- Turns one crank's motion into the rocking of a toy spider's eight legs.
- Datum: the crank's axis; x forward, y left, millimetres.
- Crank: a 6.4 acetal disc, 1.3 off its axis, 205 rpm.
- Guides: two fixed 2 mm ABS posts at (-4.2, ±11).
- Leg pins, 2 mm, polypropylene, at (8.5, ±3), (0, ±6.7), (-7, ±3.7) and (-23, ±2.6).
- As the part goes 1.3 left, the left pins must move by (0.90, 0), (-0.77, 0), (0.84, 0.15) and (-0.60, 0.61), in that order. The right pins do the mirror image as it goes right.
- Height free: 1.65, between the guides' shoulders and a cover plate.
- Five 4 mm bosses stand at (-12.6, ±6.7), (14, 0) and (-24.7, ±8.5), and the legs' hubs, 4.3 across, at (8.5, ±13.3), (0, ±15.5), (-8.7, ±13.3) and (-16, ±9.5).
- Each pin pushes back with up to 0.5 N.
- It is dropped over all ten pins and posts at once, by hand. 200,000 a year.

All eight motions can come from one flat plate if each pin has its own slanted slot. The slant is the pin's movement less the plate's: for the first left pin (0.90, -1.30), for the second (-0.77, -1.30). Forward and backward slants alternate, so neighbouring legs oppose each other.

The crank's disc runs in a 6.5 mm slot that lies fore and aft. It takes up the disc's x motion and passes on only the 1.3 mm each way. Two slots on the guide posts, 22 mm apart, keep the plate square while the pins push unevenly, 4 N in all at worst.

Acetal slides well on the ABS posts and the polypropylene pins. The crank is acetal too, and acetal wears faster on itself and can squeak, so the crank's slot gets a dab of silicone grease. The plate is injection moulded, 1.4 mm thick in the 1.65 mm space. Between the bosses at x = -12.6 it narrows to 5.4 mm, which leaves 0.7 mm at full stroke. Its front edge stops 0.4 mm short of the boss there, and its tail clears the rear pair by 0.5 mm at full stroke. The pin and post slots have 0.3 mm chamfers underneath. As the pins taper to 1.2 mm at their tips, a slot catches a pin that is up to 0.75 mm off. The legs turn freely until the plate is on, and the post slots let the plate itself lie 1.4 mm to either side, which alone sets the hind slots 0.9 mm off their pins. So a nest must first hold each leg within 2° of its middle position, which keeps its pin within 0.4 mm; the plate is then eased from side to side by hand, and drops over all ten as it passes its own middle.

The model, in CadQuery:

```python
"""Leg slide. Moves across the body on two posts far apart. Its slots lean forward and back in turn, so neighbouring legs swing against each other.
Drawn in the toy's place: the crank's axis is at x = 93, y = 0, and z runs up from the floor, with the plate's underside at 17.25."""

import math
import cadquery as cq

WELL_X = 93
RUN = 0.1
SLIDE_Z = 17.25
THROW = 1.3
ECCENTRIC_D = 6.4
TAIL_PIN_D = 2
SLIDE_T = 1.4
GUIDES, GUIDE_D = [(88.8, 11), (88.8, -11)], 2
SLIDE = [(67.1, 3.6), (69.6, 5), (72.6, 5.6), (75.5, 2.7), (82.9, 2.7), (82.9, 6.4), (86.8, 8.6), (86.8, 13.3), (88.8, 14.9), (90.8, 13.3), (90.8, 10.6), (95.8, 10.6), (97.6, 6.6), (102, 6.6), (104.6, 2.4)]  # left half
BEAT = 5
TAILS = {  # elbow, pin, the leaf's thickness, and the way that the leg turns as the slide goes left
    "first": ((97.8, 12.9), (101.5, 3), 1, 1), "second": ((96.8, 15.2), (93, 6.7), 1, -1),
    "third": ((80.6, 12.6), (86, 3.7), 1, 1), "fourth": ((76.7, 5.7), (70, 2.6), 0.75, -1)}
LIMBS = {"first": (101.5, 13.3), "second": (93, 15.5), "third": (84.3, 13.3), "fourth": (77, 9.5)}
LEGS = list(TAILS)
SIDES = {"Left": 1, "Right": -1}


def both_sides(half):
    """An outline from its left half."""
    return [*half, *((x, -y) for x, y in reversed(half))]


def slot_way(name, side):
    """The way that a tail's pin goes in the slide, from the middle to one end of the stroke."""
    (x, y), (_, (px, py), _, turn) = LIMBS[name], TAILS[name]
    way = cq.Vector(y - py, px - x) * (turn * math.radians(BEAT)) - cq.Vector(0, THROW)
    return cq.Vector(way.x, side * way.y)


def tail_pin(name, side):
    return TAILS[name][1][0], side * TAILS[name][1][1]


underside = cq.Workplane("XY", origin=(0, 0, SLIDE_Z))

slide = underside.polyline(both_sides(SLIDE)).close().extrude(SLIDE_T).edges("|Z").fillet(0.8)

slide = slide.cut(
    underside.pushPoints(GUIDES)
    .slot2D(2 * THROW + 0.2 + GUIDE_D + RUN, GUIDE_D + RUN, 90)
    .extrude(SLIDE_T)
)
for name in LEGS:
    for side in SIDES.values():
        way = slot_way(name, side)
        slide = slide.cut(
            underside.moveTo(*tail_pin(name, side))
            .slot2D(2 * 1.1 * way.Length + TAIL_PIN_D + RUN, TAIL_PIN_D + RUN, math.degrees(math.atan2(way.y, way.x)))
            .extrude(SLIDE_T)
        )

slots = slide.faces("<Z").val().innerWires()
slide = slide.newObject([edge for slot in slots for edge in slot.Edges()]).chamfer(0.3)

slide = slide.cut(
    underside.moveTo(WELL_X, 0)
    .slot2D(2 * THROW + 0.2 + ECCENTRIC_D + RUN, ECCENTRIC_D + RUN)
    .extrude(SLIDE_T)
)

result = slide
```
